- Pressed to unlock the up-and-down hinge of an artificial wrist. The wearer has no natural hand, so he presses it with the other artificial hand or on a table edge.
- Heights are from the hinge's axis, toward the back of the hand.
- It carries a steel cross bar, 3 mm thick and 20 mm long, with its centre at 11.5 mm. The bar drops into notches of the hand and takes the hinge's load straight into the wrist's fixed half.
- It slides 3.3 mm in a 5.1 mm bore of that half, which is open at 14.5 mm and has its floor at 5 mm. The hand's 3 mm lead crosses that floor and reaches up to 5.55 mm. The bar runs in a slot of the same half, whose two ends stop the button.
- A coil spring, 6.8 mm across, stands on the bore's rim. At 8.5 mm long it pushes with 6.6 N, and pressed with 10.6 N.
- A rubber boot seals round the button up to 25.9 mm.
- 1,000 a year.

An artificial finger is broad and feels nothing, so the head is a large oval, 9 × 16 mm, long across the hand. It stands 1.6 mm above the boot, where it can be found. For the last 1.7 mm of the stroke the finger must push the soft boot down too.

The stem is 5 mm thick and runs in the bore with 0.1 mm of play. It ends 2.5 mm below the bar's centre, so at 5.7 mm when pressed. That clears the lead by only 0.15 mm, so the stem must not be made longer. The underside of the head, at 23 mm, leaves the spring its 8.5 mm.

The cross hole is reamed to 3.05 mm for the bar, which is glued in. About 1 mm of stem remains on each side. That is enough, since these sides only lift the bar, with the spring's 11 N at most. A hard push on a table edge goes down the full stem above the hole and onto the bar, which stops at the end of its slot. Even 200 N on those 14 mm² is only 14 MPa.

7075 takes a black anodised coat. Stem and bevel are turned in one piece, the oval is milled, and the hole is reamed in a jig.

The model, in build123d:

```python
"""Wrist button. Its z = 0 lies 3.5 mm above the hinge's axis, so heights here are 3.5 less than from that axis."""

import math
from build123d import *

WRIST_AXIS = (28.5, -3.5)
LOCK_R = 11.5
LOCK_BAR = 3
BUTTON = (4.5, 8)
BUTTON_Z = (19.5, 24)
BUTTON_STEM = 5


def rounded_wire(points, close=True):
    """A path in the XY plane through (u, v) or (u, v, corner radius)."""
    corners, ends, edges = [Vector(p[0], p[1]) for p in points], [], []
    for k, (p, here) in enumerate(zip(points, corners)):
        if len(p) < 3 or not p[2]:
            ends.append((here, None, here))
            continue
        back, on = (corners[k - 1] - here).normalized(), (corners[(k + 1) % len(points)] - here).normalized()
        half = math.acos(back.dot(on)) / 2
        leg = p[2] / math.tan(half)
        ends.append((here + back * leg, here + (back + on).normalized() * (p[2] / math.sin(half) - p[2]), here + on * leg))
    for k, (first, middle, last) in enumerate(ends):
        if middle is not None:
            edges.append(Edge.make_three_point_arc(first, middle, last))
        following = ends[(k + 1) % len(ends)][0]
        if (close or k + 1 < len(ends)) and (following - last).length > 1e-6:
            edges.append(Edge.make_line(last, following))
    return Wire(edges)


def outline(points):
    return Face(rounded_wire(points))


def turned(profile, mode=Mode.ADD, at=Location()):
    """Revolves (radius, z) points about z."""
    return revolve(at * (Plane.XZ * outline(profile)), Axis(spot(at), way(at, Z)), mode=mode)


def peg(start, along, d, length, mode=Mode.ADD, at=Location()):
    return extrude(at * Face(Wire.make_circle(d / 2, Plane(start, z_dir=along))), amount=length, dir=way(at, along), mode=mode)


def bore(start, along, d, depth, at=Location()):
    return peg(start, along, d, depth, Mode.SUBTRACT, at)


def spot(place, point=(0, 0, 0)):
    return tuple((place * Pos(*point)).position)


def way(place, direction):
    return tuple((Vector(spot(place, direction)) - place.position).normalized())


Y = (0, 1, 0)
Z = (0, 0, 1)


def cross_hole(x, z, d, half=40):
    bore((x, -half, z), Y, d, 2 * half)


LOCK_AT = (WRIST_AXIS[0], WRIST_AXIS[1] + LOCK_R)


def wrist_button_blank():
    (under, top), r, rim, foot = BUTTON_Z, BUTTON_STEM / 2, BUTTON[1] + 0.1, LOCK_AT[1] - 2.5
    with BuildPart() as blank:
        turned([(0, foot), (r - 0.3, foot), (r, foot + 0.3), (r, under), (rim, under), (rim, top - 1.6), (3, top), (0, top)])
    return blank.part


def button_plan(over=0):
    return Face(Wire([Edge.make_ellipse(BUTTON[0] + over, BUTTON[1] + over)]))


with BuildPart() as button:
    add(wrist_button_blank())
    extrude(button_plan(), amount=30, dir=Z, mode=Mode.INTERSECT)
    cross_hole(0, LOCK_AT[1], LOCK_BAR + 0.05)

result = button.part
```
